A drone carries a battery pack strapped under a flat bracket on each side. Something soft has to fill the space between them and keep the pack from sliding.

- Strapped, the gap between bracket and pack is 5 mm.
- The bracket is 44 mm long. Its underside runs 27 mm outwards from the slot that the strap passes through, and a second slot, 31 x 4 mm, crosses it from 19 to 23 mm out. Its outside lower edges are rounded to 2.4 mm, and its outer corners to 8 mm in plan.
- The pack is 31 mm wide, starts level with the first slot's outer edge and weighs 117 g. At full throttle it pulls down on its strap with about 9 N.
- The strap is 22 mm wide and pulled tight by hand.
- It must stay on the bracket when the pack comes off.
- 600 a year, used outdoors in dry weather.

A soft filler under strap tension can grip the pack and take up differences in its thickness, so this is a plain block of self-adhesive foam. A steel-rule die cuts one a stroke, which is little tooling for a flat shape.

It is 7 mm thick when free. The strap squeezes it to 5 mm, or 29%, so it still presses on the pack when full throttle pulls the pack down against the strap.

The 43 x 27 mm outline uses nearly the whole bracket. Of its 1,110 mm², about 780 mm² lies on the bracket's flat face, clear of the second slot and the rounded edges; that is the part that sticks, and most of the grip on the pack comes from there. Set 1 mm clear of the strap's slot, it overhangs the bracket's outer edge by 1 mm, still above the pack. Its corners are rounded to 8 mm, like the bracket's, as sharp ones would be the first to peel. With 2 mm, the outer two would reach about 5 mm past the bracket's flat face and not be stuck there; 8 mm leaves about 3 mm, no more than along the straight edge between them.

The part in CadQuery (millimetres):

```python
"""Battery pad."""

import cadquery as cq

PAD_L = 43
PAD_W = 27
PAD_T = 7
PAD_R = 8

result = (
    cq.Workplane("XY")
    .rect(PAD_L, PAD_W)
    .extrude(PAD_T)
    .edges("|Z")
    .fillet(PAD_R)
)
```
